This part locks the closed end of a bellows onto the fingertip of a pneumatic exercise glove. It must hold in both directions and come off again for repair.

Datum: cloth surface, centre of the seat's socket; x toward the hand, z up.
- Bellows, axis at z = 12.5: closed end at x = -0.4, a 12.2 mm bead from x = 1.5 to 3.9, then an 8.4 mm throat up to x = 6, where 21 mm folds begin.
- Seat: top at z = 5.5 for x = ±4; ahead of that a flange 1.5 mm high and 17.8 mm wide, out to x = -11. The socket is 5.2 × 14.7 mm, with outward ledges at z = 3.5 and room below them to y = ±8.1. A saddle 7.8 mm wide stands under the bead from x = 2.7 to 5.4.
- Forces along the axis: 25 N toward the fingertip, 14 N back.
- Smooth outside, since it catches on sleeves.
- 100,000 a year.

One wall takes both forces. The hood's 1.2 mm rear wall drops over the throat: under pressure the first fold pushes on its outside, and under suction the bead pulls on its inside. The slot below the throat lets the cap come straight down.

The hood is PP, 21.5 mm high with its top at z = 23, and its nose slopes and is rounded so that a sleeve slides over it. Its foot rests on the seat's top and on the front flange.

Two legs hang from pads inside the side walls, with barbs pointing outward. Windows 5.6 × 4.5 mm in the walls expose the legs, so a repairer pushes them in to free the cap. A leg bends 0.65 mm over 7 mm: 1.5 × 1.1 × 0.65 / 7² = 2.2% strain, which PP stands repeatedly. The injection mould draws upward, and two slides form the windows and barbs.

The model, in build123d:

```python
"""Tip cap."""

import math
from build123d import *

AXIS_H = 12.5  # centre line above the cloth
THROAT_R = 4.2
CLIP_L, CLIP_W, CLIP_WALL = 8, 18, 1.2
SEAT_H = 5.5
SHOULDER_H = 16.5
TIP_CAP_H = 23
TONGUE_L, TONGUE_T, TONGUE_Y = 5, 1.1, 7.3  # the cap's snap legs
BARB, LEDGE_Z = 0.7, 3.5
PLAY = 0.1
FLOOR = 1.5
LATCH_PLAY = 0.15  # between barb and ledge
TIP_REAR, TIP_BROW, TIP_NOSE, TIP_BLEND = 5.4, -3, -11, 0.8
RECESS_H, RECESS_L = 10, 5.6
DRAFT = 1
LEAD_IN = 0.3
TONGUE_MIDDLE = TONGUE_Y - TONGUE_T / 2


def arch_face(half_foot, half_width, top, foot):
    """The outline (y, z) of a cap: sides that rise to the shoulders, and a round top."""
    shoulder = SHOULDER_H - (CLIP_W / 2 - half_width) / 2
    with BuildSketch() as outline:
        with BuildLine():
            Polyline((-half_width, shoulder), (-half_foot, foot), (half_foot, foot), (half_width, shoulder))
            ThreePointArc((half_width, shoulder), (0, top), (-half_width, shoulder))
        make_face()
        fillet(outline.vertices().group_by(Axis.Y)[-1], 1)
    return outline.sketch.face()


def tongue_face(root=SEAT_H, outward=-1):
    """One snap leg (y, z), free from its root down, with a lead-in under its barb; that points inward (-1) or outward (1)."""
    half, catch = TONGUE_T / 2, LEDGE_Z - LATCH_PLAY
    corners = [(-half, root + 0.5), (-half, FLOOR), (half - LEAD_IN, FLOOR), (half + BARB, catch - 0.4), (half + BARB, catch), (half, catch), (half, root + 0.5)]
    with BuildSketch() as outline:
        Polygon(*[(TONGUE_MIDDLE + outward * y, z) for y, z in corners[::outward]], align=None)
    return outline.sketch.face()


def tip_cap_body(inset):
    """The hood, or the room in it: an arch with a sloping nose."""
    lean = TIP_CAP_H * math.tan(math.radians(DRAFT))
    with BuildPart() as part:
        half = CLIP_W / 2 - inset
        extrude(Plane.YZ * arch_face(half + lean, half, TIP_CAP_H - inset, -inset), 15, both=True)
        with BuildSketch(Plane.XZ):
            Polygon((TIP_NOSE + inset, 0), (TIP_NOSE + inset, -2), (TIP_REAR - inset + lean, -2), (TIP_REAR - inset, TIP_CAP_H), (TIP_BROW + inset, TIP_CAP_H), align=None)
        extrude(amount=CLIP_W, both=True, mode=Mode.INTERSECT)
        if not inset:
            fillet(part.faces().sort_by(Axis.X)[0].edges().filter_by(lambda e: e.center().Z > 1), TIP_BLEND)
    return part.part


def tip_leg():
    """A snap leg that hangs from a pad inside the hood's side wall."""
    inside = TONGUE_Y - TONGUE_T
    with BuildPart() as part:
        extrude(Plane.YZ * tongue_face(RECESS_H, 1), TONGUE_L / 2, both=True)
        with BuildSketch(Plane.XY.offset(RECESS_H)) as pad:
            with Locations((0, inside)):
                Rectangle(TONGUE_L, CLIP_W / 2 - inside - 0.7, align=(Align.CENTER, Align.MIN))
        extrude(pad.sketch, -RECESS_H, taper=DRAFT * 0.6, mode=Mode.INTERSECT)
        extrude(pad.sketch, TIP_CAP_H - RECESS_H, taper=-DRAFT * 0.6)
        add(tip_cap_body(CLIP_WALL / 2), mode=Mode.INTERSECT)
    return part.part


def tip_recess():
    with BuildPart() as part:
        with Locations((0, TONGUE_Y, SEAT_H)):
            Box(RECESS_L, CLIP_W, RECESS_H - SEAT_H, align=(Align.CENTER, Align.MIN, Align.MIN))
    return part.part


with BuildPart() as part:
    add(tip_cap_body(0))
    add(tip_cap_body(CLIP_WALL), mode=Mode.SUBTRACT)
    with Locations((-CLIP_L / 2 - PLAY, 0, SEAT_H)):  # it stands on the seat
        Box(20, 30, 10, align=(Align.MIN, Align.CENTER, Align.MAX), mode=Mode.SUBTRACT)
    with Locations((0, 0, FLOOR)):
        Box(30, 30, 5, align=(Align.CENTER, Align.CENTER, Align.MAX), mode=Mode.SUBTRACT)
    with BuildSketch(Plane.YZ.offset(CLIP_L / 2 - 1)):  # the rear wall drops over the throat behind the bead
        with Locations((0, AXIS_H)):
            Circle(THROAT_R)
            Trapezoid(2 * THROAT_R + 0.4, AXIS_H, 90 - DRAFT * 0.9, align=(Align.CENTER, Align.MAX))
    extrude(amount=4, mode=Mode.SUBTRACT)
    with PolarLocations(0, 2):
        add(tip_leg())
        add(tip_recess(), mode=Mode.SUBTRACT)

result = part.part
```
